The welded frame of a 500 kVA alternator is a steel barrel, open at the rear. A ring in that end has to carry the cast end housing, which holds the rotor's rear bearing.

Stations count forward from the barrel's rear end face; diameters are about the shaft.
- Barrel: bore 612 mm, wall 8 mm, rolled, so not quite round. The ring is joined to it for good.
- End housing: seats on the end face, with a spigot of 529.88 mm diameter, 5 mm long, that must centre the bearing on the stator.
- Its eight M12 bolts lie on a 566 mm circle, the first 22.5° from horizontal, 45° apart. They reach 18.5 mm past the face.
- Air windows in the barrel begin 22 mm from the face and must stay open.
- Load: 2.4 kN from the rotor, doubled by shocks in transport.
- 500 a year.

The ring has to place the bearing true to the stator, in a barrel that is neither round nor straight after welding. I cut it from S235 plate, which welds to the barrel without trouble, and turn its rim to suit each barrel as rolled, nominally 612 mm.

The end face, the 530 mm register and the threads are cut only once the ring is in the frame, in one setting with the stator's seats. Welding distortion then goes away with the chips. The register leaves the spigot 0.12 mm of play, and a 1 mm chamfer leads it in.

The ring is 20 mm thick. That gives the M12 bolts their full 18.5 mm of thread, and ends 2 mm short of the air windows. The threads go right through, so no tap works against a blind end. Between thread and register 12 mm of steel remain, and 17 mm between thread and rim.

CAD program (CadQuery, mm):

```python
"""Rear ring, as finished in the frame.

z = 0 is its front face, inside the barrel; z counts rearward, to the end face at z = 20. x is horizontal.
"""

from math import cos, radians, sin
import cadquery as cq

SHIELD_BOLT_M = 12
BARREL_R = 314
BARREL_T = 8
BARREL_BORE_R = BARREL_R - BARREL_T
RING_BORE_R, RING_T = 265, 20  # its rim is turned to suit the barrel as rolled
RIB_ANGLES = [22.5 + 45 * k for k in range(8)]
SHIELD_BOLT_R, SHIELD_BOLTS = 283, RIB_ANGLES


def polar(r, angle):
    return r * cos(radians(angle)), r * sin(radians(angle))


def bolt_circle(r, angles):
    return [polar(r, a) for a in angles]


result = (
    cq.Workplane("XY")
    .circle(BARREL_BORE_R)
    .circle(RING_BORE_R)
    .extrude(RING_T)
    .faces(">Z")
    .edges(cq.selectors.RadiusNthSelector(0))
    .chamfer(1)
    # Threads, drawn at their major diameter
    .faces(">Z")
    .workplane(origin=(0, 0, RING_T))
    .pushPoints(bolt_circle(SHIELD_BOLT_R, SHIELD_BOLTS))
    .hole(SHIELD_BOLT_M)
)
```
